This is the underside of a survey drone's left wing, 1,700 mm long and backed by rigid foam, which sees about 1 kPa of air load at 3.5 g, rain and full sun; 150 are needed a year. The aerofoil has a chord of 330, thickness of 44 and camber of 11.5 mm at the root, and 196, 26 and 7 mm at the tip, with a straight trailing edge square to the root, and the skin meets the upper one at both edges. Measured outboard and aft from the root's leading edge, two boom mounts 22 mm wide and 24 mm long come through at (363, 93) and (363, 265), a 16 x 28 mm connector at (363, 214) and a 58 x 50 mm servo cover at (990, 229), while the aileron runs from 890 to 1,655 with its hinge line 275 mm aft and needs 2.5 mm free at each end.

With foam behind it, the skin needs little strength of its own against 1 kPa. It must hold the aerofoil's shape, close the wing against twist and survive handling. I make it 1 mm thick: over about 0.4 m² each further 0.1 mm would add some 43 g.

ASA stands the sun, and vacuum forming suits the shape, which is only about 13 mm deep, so the sheet thins little. One tool serves 150 a year. The skin is split from the upper one at the chord plane, so it lifts straight off the tool.

The openings are trimmed afterwards. Boom mounts get 1.5 mm all round; the connector gets 1.5 mm at its sides and 2.5 mm at its ends. The servo cover has an even 0.5 mm gap, as it should lie flush.

At the aileron the skin stops 5 mm ahead of the hinge line and leaves the 2.5 mm at both ends. White paint keeps the wing cooler.

CAD program (build123d, mm):

```python
"""Wing lower skin left.

x runs outboard from the aircraft's centre line, y aft and z up from the chord plane; the root's leading edge lies at (150, 560, 0).
"""

import functools
import math
from build123d import *

SKIN = 1.1  # hatch, tail and pod wall
WING_SKIN = 1  # it lies on a foam core all over
BOND = 0.1  # glue line
TRIM = 0.08  # a shell ends so far short of a bonded seam
SEAM = 0.5  # gap round hatches and covers
WING = ((150, 560, 890, 44, 11.5), (1850, 694, 890, 26, 7))
WING_Z = 297
ROOT_X = WING[0][0]
WING_TE = WING[0][2]
DUCT_AT = (774, 8)
LATCH_Y = (626, 821)
LATCH_PAD = (40, 20)
AILERON_X = (1040, 1805)
AILERON_Y = 835
AILERON_Z = 5
AILERON_DROOP = 18
AILERON_GAP = 2.5  # at each end
COVE = 5  # the skins end so far ahead of a hinge line
AILERON_SERVO = (1140, 789)
TAIL = ((25, 1474, 1760, 24, 0), (424, 1627, 1760, 16, 0))
TAIL_Z = 332
DIHEDRAL = 9.5
RUDDER_S = (38, 411)
RUDDER_Y = 1710
RUDDER_DROOP = 15
RUDDER_SERVO = (130, 1622)
SERVO_X = -6
SERVO_OUT = -7
SERVO_Z = 7.5
BAY = (58, 50)
COVER_T = 1
ARM_X, ARM_T, ARM_L, BALL_W, LINK_L, ROD_IN = 15, 3, 17, 6, 15, 7
BOOM_X = 513
BOOM_BOLTS = (653, 825)
BOSS_D = 14
SHOE_L = 24
SHOE_W = 22
BOOM_PLUG = (16, 28)
SIDES = (1, -1)  # left, right


@functools.cache
def curvatures(rows):
    """Second derivatives of the natural splines through a table's columns."""
    steps = [b[0] - a[0] for a, b in zip(rows, rows[1:])]
    out = []
    for column in list(zip(*rows))[1:]:
        bend = [0.0] * len(rows)
        for _ in range(60):
            for k in range(1, len(rows) - 1):
                a, b = steps[k - 1], steps[k]
                kink = (column[k + 1] - column[k]) / b - (column[k] - column[k - 1]) / a
                bend[k] = (6 * kink - a * bend[k - 1] - b * bend[k + 1]) / (2 * (a + b))
        out.append(bend)
    return out


def blend(rows, at):
    """A table's row at any station, on fair curves through its rows."""
    k = sum(row[0] < at for row in rows[1:-1])
    step = rows[k + 1][0] - rows[k][0]
    t = (at - rows[k][0]) / step
    return [(1 - t) * a + t * b + step**2 / 6 * (((1 - t) ** 3 - 1 + t) * bend[k] + (t**3 - t) * bend[k + 1])
            for a, b, bend in zip(rows[k][1:], rows[k + 1][1:], curvatures(rows))]


def foil_point(row, s, inset=0, tail=SKIN + BOND):
    """(y, z) on an aerofoil (nose, tail, thickness, camber); s runs from -1 along the underside to 1 at the upper trailing edge."""
    nose, end, thick, camber = row
    def at(s):
        u = s * s
        half = 5 * thick * (0.2969 * abs(s) - 0.126 * u - 0.3516 * u**2 + 0.2843 * u**3 - 0.1036 * u**4) + tail * u
        return Vector(nose + (end - nose) * u, 5.2 * camber * u * (1 - u) * (1 - u / 2) + math.copysign(half, s))
    way = (at(s + 0.0001) - at(s - 0.0001)).normalized()
    return at(s) + Vector(way.Y, -way.X) * inset


def foil_s(row, y):
    return math.sqrt((y - row[0]) / (row[1] - row[0]))


def foil_wire(points):
    return Wire([Edge.make_spline(points, parameters=list(range(len(points)))), Edge.make_line(points[-1], points[0])])


def foil(row, inset=0, end=None, tail=SKIN + BOND, nose=0):
    """An aerofoil's outline in the XY plane, cut off square at end; its nose lies further in by nose."""
    last = foil_s(row, end) if end else 1
    points = [foil_point(row, s, inset + nose * (abs(s) < 0.3), tail) for s in (last * k / 16 for k in range(-16, 17))]
    for k in (0, -1):
        points[k] = Vector(end or row[1], points[k].Y)
    return foil_wire(points)


def panel(rows, start, stop, inset=0, end=None, nose=0):
    """A straight-tapered wing or tail panel between two stations along x."""
    return Solid.make_loft([Plane.YZ.offset(x) * foil(blend(rows, x), inset, end, nose=nose) for x in (start, stop)], ruled=True)


def skin_of(rows):
    return WING_SKIN if rows is WING else SKIN


def on_panel(rows, x, y, face, side=1):
    """The plane that touches a panel's upper (1) or lower (-1) face; its z points up, its x outboard."""
    row = blend(rows, x)
    point, under = (foil_point(row, face * foil_s(row, y), inset) for inset in (0, 1))
    up = (point - under) * face
    return Plane((side * x, point.X, point.Y), x_dir=(side, 0, 0), z_dir=(0, up.X, up.Y))


WING_AT = Pos(0, 0, WING_Z)
TAIL_AT = {side: Pos(0, 0, TAIL_Z) * Rot(0, -side * DIHEDRAL, 0) for side in SIDES}


class Linkage:
    """A servo in its bay and the parallelogram that joins its arm to a control surface's horn."""

    def __init__(self, frame, rows, bay, hinge, span, angle, sunk, side):
        self.side = side
        self.plane = on_panel(rows, *bay, -1, side).offset(sunk)
        self.bay = frame * Location(self.plane)
        shaft = self.plane.from_local_coords((0, side * SERVO_OUT, SERVO_Z))
        self.length = math.hypot(hinge[0] - shaft.Y, hinge[1] - shaft.Z)
        self.rise = math.degrees(math.atan2(hinge[1] - shaft.Z, hinge[0] - shaft.Y))
        self.servo = self.bay * Pos(SERVO_X, 0, SERVO_Z) * Rot(90 - 90 * side, 0, 0)
        self.surface = frame * Pos(side * sum(span) / 2, *hinge) * Rot(-angle, 0, 0)
        self.hinge = frame * Pos(side * sum(span) / 2, *hinge)
        x, flip = side * (bay[0] + ARM_X), Rot(0, 0, 90 - 90 * side)
        self.horn = frame * Pos(x, *hinge) * Rot(-angle, 0, 0)
        self.arm = frame * Pos(x, shaft.Y, shaft.Z) * Rot(self.rise - angle, 0, 0) * flip
        self.eyes = [at * Pos(0, 0, -ARM_L) * Rot(0, 90, 0) for at in (self.arm, self.horn * Rot(self.rise, 0, 0) * flip)]
        self.balls = [eye * Pos(0, 0, (ARM_T + BALL_W) / 2) for eye in self.eyes]
        a, b = (ball.position for ball in self.balls)
        self.axis = Plane(self.balls[0]).z_dir
        self.links = [Location(Plane(p, x_dir=q - p, z_dir=self.axis)) for p, q in ((a, b), (b, a))]
        self.rod_length = round(self.length - 2 * (LINK_L - ROD_IN))
        self.rod = self.links[0] * Pos((self.length + self.rod_length) / 2, 0, 0) * Rot(0, 90, 0)
        self.cover = self.bay * Pos(0, 0, COVER_T / 2) * Rot(90 - 90 * side, 0, 0) * Pos(0, 0, -COVER_T / 2)


AILERONS = [Linkage(WING_AT, WING, AILERON_SERVO, (AILERON_Y, AILERON_Z), AILERON_X, AILERON_DROOP, WING_SKIN - SKIN, side) for side in SIDES]
RUDDERS = [Linkage(TAIL_AT[side], TAIL, RUDDER_SERVO, (RUDDER_Y, 0), RUDDER_S, RUDDER_DROOP, 0.5, side) for side in SIDES]


def skin_windows(rows, face):
    """What is routed out of a left skin, seen from above."""
    bay = (AILERONS if rows is WING else RUDDERS)[0].plane.origin
    with BuildSketch() as windows:
        if face < 0:
            with Locations((bay.X, bay.Y)):
                RectangleRounded(BAY[0] + 2 * SEAM, BAY[1] + 2 * SEAM, 4)
        if rows is WING:
            with Locations((sum(AILERON_X) / 2, AILERON_Y - COVE)):
                RectangleRounded(AILERON_X[1] - AILERON_X[0] + 2 * AILERON_GAP, WING_TE - AILERON_Y + COVE + 8, 2, align=(Align.CENTER, Align.MIN))
            with Locations(*[(BOOM_X, y) for y in BOOM_BOLTS]):
                if face > 0:
                    Circle(BOSS_D / 2 + 0.3)
                else:
                    RectangleRounded(SHOE_W + 3, SHOE_L + 3, 2)
            if face > 0:
                with Locations(*[(ROOT_X - 8, y) for y in LATCH_Y]):
                    RectangleRounded(LATCH_PAD[0] + 9, LATCH_PAD[1] + 2, 2, align=(Align.MIN, Align.CENTER))
            else:
                with Locations((BOOM_X, DUCT_AT[0])):
                    RectangleRounded(BOOM_PLUG[0] + 3, BOOM_PLUG[1] + 5, 2)
    return windows.faces() if windows.sketch_local else []


def skin_room(rows, past, inset):
    """The inside of a panel; it runs out past both ends and through the bond line of the trailing edge."""
    sections = []
    for x in (rows[0][0] - past, rows[1][0] + past):
        points = [foil_point(blend(rows, x), k / 16, inset) for k in range(-16, 17)]
        spline = Edge.make_spline(points, parameters=list(range(33)))
        lips = [points[-1], *(Vector(rows[0][2] + past, points[k].Y) for k in (-1, 0)), points[0]]
        sections.append(Plane.YZ.offset(x) * Wire([spline, *(Edge.make_line(a, b) for a, b in zip(lips, lips[1:]))]))
    return Solid.make_loft(sections, ruled=True)


@functools.cache
def skin(rows, face):
    with BuildPart() as sheet:
        add(panel(rows, rows[0][0] + TRIM, rows[1][0] - TRIM))
        add(skin_room(rows, 2, skin_of(rows)), mode=Mode.SUBTRACT)
        split(bisect_by=Plane.XY.offset(face * TRIM), keep=Keep.TOP if face > 0 else Keep.BOTTOM)
        if rows is TAIL:
            split(bisect_by=Plane.XZ.offset(COVE - RUDDER_Y))
        for window in skin_windows(rows, face):
            extrude(window, 60, both=True, mode=Mode.SUBTRACT)
    return sheet.part


result = skin(WING, -1)
```
